Your part closes the top of a two-tower air dryer and leads dry air out of both towers to a shuttle valve.

Datum is the midpoint between the tower axes, which stand 100 mm apart. Each tower ends in a turned spigot 79.5 across and 14 long. It carries an O-ring of 75 × 2.65 in a groove with a 75.4 root, 4 to 7.6 mm from the end. The O-ring needs a bore of 79.6. Four M6 tie rods rise from the bottom of the dryer at 40 mm to either side of the towers' line and 94 mm along it. The valve is 140 × 22 mm, bolts to a flat upright face, and has two ports 100 apart, each between two M4 screws at a pitch of 28.

Pressure is 7.6 bar, possibly in both towers at once. Air is at room temperature. 300 a year.

Both towers under pressure push up with 2 × 4,976 mm² × 0.76 MPa = 7.6 kN, so this is a solid block: 6061-T6, 100 × 210 × 36, milled from bar. At 300 a year a casting would save little and could leak through pores.

Each tower stands on the floor of a 79.6 recess, 12 deep, metal to metal. The O-ring seals on the wall, so the tie rods need not squeeze it. A 1.5 chamfer leads the ring in. From each floor an 11 hole goes on to meet an 8.5 port drilled from the side. The port's axis is 13 mm from the outer face, which leaves 6.7 mm of metal under the recess and room for the valve's 22 mm. The M4 threads are blind, and four 6.6 holes pass the tie rods.

The part in CadQuery (millimetres):

```python
"""Upper manifold, drawn upside down: z = 0 is its outer face, which is on top in the dryer, and the towers' recesses open toward +z."""

import cadquery as cq

MANIFOLD = (100, 210, 36)
TOWER_Y = 50
TOWER_SEAT = 12
TOWER_BORE = 79.6
TIE_RODS = [(x, y) for x in (-40, 40) for y in (-94, 94)]
VALVE_PITCH = 28
BLIND_LEAD_IN = 1.5
PITCH = {3: 0.5, 4: 0.7, 5: 0.8, 6: 1, 8: 1.25, 10: 1.5, 12: 1.75}
CLEAR = {3: 3.4, 4: 4.5, 5: 5.5, 6: 6.6, 8: 9, 12: 13}
SIDES = (-1, 1)


def tap(body, d, points, depth):
    """Blind threads, with the core hole three pitches deeper."""
    return (
        body.pushPoints(points)
        .circle((d - PITCH[d]) / 2)
        .cutBlind(depth + 3 * PITCH[d])
        .pushPoints(points)
        .circle(d / 2)
        .cutBlind(depth)
    )


def manifold():
    """Each tower stands on the floor of a recess and seals on its wall; its port leads out to the valve face."""
    x, y, high = MANIFOLD
    valve_face = cq.Workplane("YZ", origin=(-x / 2, 0, 13))
    body = (
        cq.Workplane("XY")
        .rect(x, y)
        .extrude(high)
        .edges("|Z")
        .fillet(5)
        .faces(">Z")
        .workplane(origin=(0, 0, high))
        .pushPoints([(0, s * TOWER_Y) for s in SIDES])
        .cboreHole(11, TOWER_BORE, TOWER_SEAT, depth=high - 7)
        .faces(">Z")
        .edges(cq.selectors.RadiusNthSelector(-1))
        .chamfer(BLIND_LEAD_IN)
        .copyWorkplane(valve_face)
        .pushPoints([(s * TOWER_Y, 0) for s in SIDES])
        .circle(8.5 / 2)
        .cutBlind(x / 2)
    )
    return tap(body, 4, [(s * TOWER_Y + v * VALVE_PITCH / 2, 0) for s in SIDES for v in SIDES], 10)


result = (
    manifold()
    .faces("<Z")
    .workplane(origin=(0, 0, 0))
    .pushPoints(TIE_RODS)
    .hole(CLEAR[6])
)
```
